Two panel connectors must stand upright, one above the other, in the connection box of a motor, where a fitter plugs in the harness by hand. Each motor needs two such supports, 12,000 a year.

Measure heights from the seat, and forward from the plane on which the connectors' stop lugs bear. The seat is two bosses, 9 mm across, with M4 threads 10.5 mm forward and 12.5 mm either side of the middle. The lower connector is 14.4 × 8 mm, centred 12.7 mm up; the upper is 27 × 8 mm, centred 25.4 mm up. Both go in from behind, and their latches suit a 2 mm panel. Their stop lugs stand out 1.5 mm at each side. Plugging and unplugging takes up to 60 N. The cover is 40 mm above the seat. The box is dry but may see some condensation.

The latches ask for a 2 mm panel, so the whole bracket is 2 mm S235: blanked, pierced, bent once into an L and zinc plated against condensation.

The upright is 36 mm wide and 33 mm high, 7 mm below the cover. Its windows are 0.3 mm larger than the connectors, and the material beside them catches the stop lugs. Between the windows 4.4 mm remains, and the lower one starts 4.5 mm above the bend, so bending doesn't distort it.

Pushing on the upper connector bends the foot by 60 × 25.4 = 1,524 N mm. Across its screw holes, where 27 × 2 mm is left, that is 85 MPa, well inside mild steel.

The foot is 17 mm long, with two 4.5 mm holes. The wide connector covers the screws from above, so the bracket is screwed down before the connectors snap in. The free corners have 2 mm radii.

The model, in CadQuery:

```python
"""Connector bracket."""

import cadquery as cq

CONNECTOR = (8, 22)  # thick, long
WIDE_PLUG, NARROW_PLUG = (27, 25.4), (14.4, 12.7)  # width, and middle above the bracket's seat
BRACKET = (36, 17, 33)  # wide, foot, high
BRACKET_T = 2
BRACKET_CORNER_R = 2
BRACKET_HOLE_AT = (10.5, 12.5)
THREADS = {4: (0.7, 3.3, 4.5), 5: (0.8, 4.2, 5.5), 8: (1.25, 6.8, 9)}  # pitch, core drill, clearance hole
BRACKET_WINDOWS = [(width + 0.3, CONNECTOR[0] + 0.3, 0.6, height) for width, height in (WIDE_PLUG, NARROW_PLUG)]  # wide, high, corner radius, middle

width, foot, high = BRACKET
t = BRACKET_T
bracket = (
    cq.Workplane("XZ")
    .polyline([(0, 0), (foot, 0), (foot, t), (t, t), (t, high), (0, high)])
    .close()
    .extrude(width / 2, both=True)
    .edges(cq.selectors.NearestToPointSelector((t, 0, t)))
    .fillet(t)
    .edges(cq.selectors.NearestToPointSelector((0, 0, 0)))
    .fillet(2 * t)
    .edges("(|X and >Z) or (|Z and >X)")
    .fillet(BRACKET_CORNER_R)
)

for wide, tall, corner_r, middle in BRACKET_WINDOWS:
    window = (
        cq.Workplane("YZ", origin=(0, 0, middle))
        .rect(wide, tall)
        .extrude(t)
        .edges("|X")
        .fillet(corner_r)
    )
    bracket = bracket.cut(window)

bracket = (
    bracket.copyWorkplane(cq.Workplane("XY", origin=(0, 0, t)))
    .pushPoints([(BRACKET_HOLE_AT[0], side * BRACKET_HOLE_AT[1]) for side in (1, -1)])
    .hole(THREADS[4][2], t)
)

result = bracket
```
